We need a petrol tank for an unmanned aircraft, holding at least 37 litres, 20 a year.

Datum: the middle of the flat floor it stands on. To each side, bolt heads stand in to 263. Fore and aft are flat stops at 259, faced with foam that should be squeezed to about 14 mm. Headroom is 200 at the rear end, and hold-down straps with foam must fit in that too. They cross lengthwise at 165 either side. The tank comes out upwards through an opening 676 wide and 611 long.

Two bought necks are welded into the top on the centre line, 130 forward and 100 aft. Each has a plug 71.8 across and a flange 96 across. The pump in the aft one reaches 180 below the tank's top.

Launch is at 12 g forward, gusts reach 3.5 g, and the tank stays full for days.

Petrol, a small run and a closed hollow shape point to rotomoulded HDPE. It has no seam to leak, bought HDPE necks weld to it, and its tool is cheap enough for 20 a year. A welded metal tank would have long seams to test.

Plain HDPE lets petrol vapour through, though: roughly 10 g a day per square metre, so about 8 g a day from this tank's 0.8 m². Shut in the aircraft's body, a day's loss can make some 0.2 m³ of air explosive. So the tank is fluorinated inside and out, which cuts the loss to about a tenth. This is done after the necks are welded in, because welding would melt through the thin barrier, and the necks need it too. The 0.8 g or so that still gets out each day can make some 0.02 m³ of air explosive, and it gathers while the tank stands full. The body must still be aired before power is switched on.

The body is 500 wide, 490 long and 190 high, with a 3.5 mm wall. That gives about 42 litres inside. HDPE swells in petrol, so 13 mm stays free at each side, and the 14 mm of foam at each end can give. The pump's foot ends 6.5 mm above the inner floor.

Corners have a 30 mm radius, so that the powder covers them evenly. Two shallow grooves, 7 mm deep, run lengthwise in both top and bottom, 80 either side of the middle. They stiffen the flat faces and clear the necks' flanges. The 72 mm neck holes are cut afterwards with a hole saw.

The part in FreeCAD (millimetres):

```python
"""Fuel tank. It is fluorinated inside and out, after its necks are welded in."""

import FreeCAD as App
import Part
from FreeCAD import Vector

TANK = (500, 490, 190)
TANK_Y = 945
TANK_R = 30
TANK_WALL = 3.5
BEAD_X, BEAD_R, BEAD_EDGE = 80, 14, 8  # stiffening beads in top and bottom
NECKS = ((0, 815), (0, 1045))
NECK_HOLE = 72


def corners(w, h):
    return [(a * w / 2, b * h / 2) for a in (-1, 1) for b in (-1, 1)]


def tank_body(shrink=0):
    length, width, height = (v - 2 * shrink for v in TANK)
    body = Part.makeBox(length, width, height, Vector(-length / 2, -width / 2, shrink))
    body = body.makeFillet(TANK_R - shrink, body.Edges)
    beads = [
        Part.makeCylinder(BEAD_R + shrink, TANK[1], Vector(x, -TANK[1] / 2, TANK[2] / 2 + z), Vector(0, 1, 0))
        for x, z in corners(2 * BEAD_X, TANK[2] + BEAD_R)
    ]
    body = body.cut(beads)
    # the rims of the beads, with their run-outs at both ends
    rims = [e for e in body.Edges if abs(abs(e.CenterOfMass.x) - BEAD_X) < BEAD_R + shrink]
    return body.makeFillet(BEAD_EDGE - shrink, rims)


tank = tank_body().cut(tank_body(TANK_WALL))
necks = [Part.makeCylinder(NECK_HOLE / 2, 20, Vector(x, y - TANK_Y, TANK[2] - 10)) for x, y in NECKS]

result = tank.cut(necks)
Part.show(result)
```
